A mirror in a laser head turns the beam by 90° and lets other light through. Datum: where the beam's axes cross; x right, y rear, z up, mm.
1. The 30 mm beam comes down and leaves toward −x. The glass, 60 × 38 × 6, has its face on the datum at 45°. It rests on three pads, 0.5 thick; two leaf clips, 54 long, each with two M2 screws 10 apart, press it down.
2. Process light, at least 22 across, passes on toward +x; the glass shifts it down by 1.9.
3. Leaked laser light goes down at x 2, onto a cone 33 across that rises to z −13.5.
4. Mounting wall at y 25.5: M4 threads at (x, z) 24, −23 and 38, 17; 3 mm pins at −6, −25 and 16.5, −19. Access is from the front.
5. Room: x −32 to 72, z −31 to 30, but only to z 20 between x −17 and 17.
6. Stray light must be absorbed. 200 a year.

The angle must hold on a moving robot, so the mount is a solid prism and not a bent bracket. It is milled from 6061 and anodised in an inorganic black, coloured with nickel or cobalt sulphide, with the pin holes masked. "Black" alone would miss point 6: the usual organic dye looks black but reflects much of the laser's light, at 1030–1085 nm. The sulphide absorbs there too. A comment at the head of the model names it, but the exported shape doesn't carry that, so the order must name it as well.

The slanted face carries a pocket 6 mm deep. With the pads under it, the glass stands 0.5 mm proud, and the clips reach its edge. The pocket leaves 0.25 mm round the glass, so the body can't squeeze it. The clips' M2 threads lie beside the pocket, 22.5 mm from the middle.

Two bores meet behind the glass: 26 mm toward +x for the process light, and 34 mm from below, centred at x 2, which lets the cone rise inside. Both stay clear of the three pads.

The prism is 51 mm deep and fills the space from the wall to y −25.5. Two long M4 screws go right through it from the front, their heads sunk 12 mm. Two pins in the rear face set its place and angle.

The model, in FreeCAD:

```python
"""Dichroic mount. A prism with the mirror's pocket in its slant, bored through for the process light and for the beam dump."""
# Finish: anodised in inorganic black (nickel or cobalt sulphide, no organic dye), which absorbs 1030-1085 nm; pin holes masked

import math
import FreeCAD as App
import Part
from FreeCAD import Vector


def grid(xs, ys):
    return [(x, y) for x in xs for y in ys]


def both(size, middle=0):
    return (middle - size, middle + size)


PITCH = {2: 0.4, 2.5: 0.45, 3: 0.5, 4: 0.7, 5: 0.8, 6: 1, 8: 1.25}
TAP_DRILL = {2: 1.6, 2.5: 2.05, 3: 2.5, 4: 3.3, 5: 4.2, 6: 5, 8: 6.8}
CLEARANCE = {2: 2.4, 2.5: 2.9, 3: 3.4, 4: 4.5, 5: 5.5, 6: 6.6, 8: 9}
COUNTERBORE = {2: 4.3, 2.5: 5, 3: 6, 4: 8, 5: 9.5, 6: 11, 8: 14.5}
DRILL_POINT = 140
WELL_FLOOR = 25.5
DUMP_X = 2
DUMP_D = 34
DICHROIC, DICHROIC_ROOM, DICHROIC_PROUD, PAD = (60, 38, 6), 0.25, 0.5, (4, 0.5)
PRISM_FACE, PRISM_BACK, PRISM_FOOT, PRISM_BORE = 68, 44, -30, 26
PRISM_SCREWS, PRISM_PINS = [(24, -23), (38, 17)], [(-6, -25), (16.5, -19)]
CLIP_T = 0.5
CLIP_Y = 22.5
CLIP_SCREWS = grid(both(5), [0])


def facing(way, points):
    return [(Vector(p), Vector(way)) for p in points]


def under(z, spots):
    return facing((0, 0, -1), [(x, y, z) for x, y in spots])


def on_front(y, spots):
    return facing((0, -1, 0), [(x, y, z) for x, z in spots])


def on_rear(y, spots):
    return facing((0, 1, 0), [(x, y, z) for x, z in spots])


def on_right(x, spots):
    return facing((1, 0, 0), [(x, y, z) for y, z in spots])


def sunk(places, depth):
    return [(p - way * depth, way) for p, way in places]


def hole(places, d, depth):
    """A through hole, or one with a flat floor."""
    return [Part.makeCylinder(d / 2, depth, p, way * -1) for p, way in places]


def blind(places, d, depth):
    """A hole that ends in the drill's point."""
    point = d / 2 / math.tan(math.radians(DRILL_POINT / 2))
    return hole(places, d, depth) + [Part.makeCone(d / 2, 0, point, p, way * -1) for p, way in sunk(places, depth)]


def tapped(places, m, reach):
    """A blind thread for a screw that goes in by reach."""
    return hole(places, m, reach + 2 * PITCH[m]) + blind(places, TAP_DRILL[m], reach + 4 * PITCH[m])


def pilot(d):
    return round(d) - 0.15


def reamed(places, d, depth):
    return hole(places, d, depth) + blind(places, pilot(d), depth + 1)


def counterbored(places, m, sink, through):
    return hole(places, CLEARANCE[m], through) + hole(places, COUNTERBORE[m], sink)


def rounded(plane, size, radius, depth):
    """A block with rounded corners that goes down from the plane by depth."""
    length, width = size
    block = Part.makeBox(length, width, depth, Vector(-length / 2, -width / 2, -depth))
    corners = [e for e in block.Edges if e.BoundBox.ZLength > depth / 2]
    return block.makeFillet(radius, corners).transformed(plane.toMatrix())


DICHROIC_FACE = App.Rotation(Vector(0, 1, 0), -45)  # its z looks up and left

slant = DICHROIC_FACE.multVec(Vector(0, 0, 1))
sunk_face = App.Placement(slant * -DICHROIC_PROUD, DICHROIC_FACE)
low, high = (sunk_face.multVec(Vector(u, 0, 0)) for u in both(PRISM_FACE / 2))

outline = [(low.x, low.z), (low.x, PRISM_FOOT), (PRISM_BACK, PRISM_FOOT), (PRISM_BACK, high.z), (high.x, high.z)]
profile = Part.makePolygon([Vector(x, -WELL_FLOOR, z) for x, z in outline + outline[:1]])
prism = Part.Face(profile).extrude(Vector(0, 2 * WELL_FLOOR, 0))

pocket = rounded(
    sunk_face,
    (DICHROIC[0] + 2 * DICHROIC_ROOM, DICHROIC[1] + 2 * DICHROIC_ROOM),
    3.2,
    DICHROIC[2] + PAD[1] - DICHROIC_PROUD,
)
clip_places = facing(slant, [sunk_face.multVec(Vector(u, y, 0)) for y in both(CLIP_Y) for u, _ in CLIP_SCREWS])

cuts = [pocket]
cuts += hole(on_right(PRISM_BACK, [(0, 0)]), PRISM_BORE, PRISM_FACE)
cuts += hole(under(PRISM_FOOT, [(DUMP_X, 0)]), DUMP_D, PRISM_FACE)
cuts += tapped(clip_places, 2, 5 - CLIP_T)
cuts += counterbored(on_front(-WELL_FLOOR, PRISM_SCREWS), 4, 12, 2 * WELL_FLOOR)
cuts += reamed(on_rear(WELL_FLOOR, PRISM_PINS), 3, 6)
for tool in cuts:
    prism = prism.cut(tool)

result = prism.removeSplitter()
Part.show(result)
```
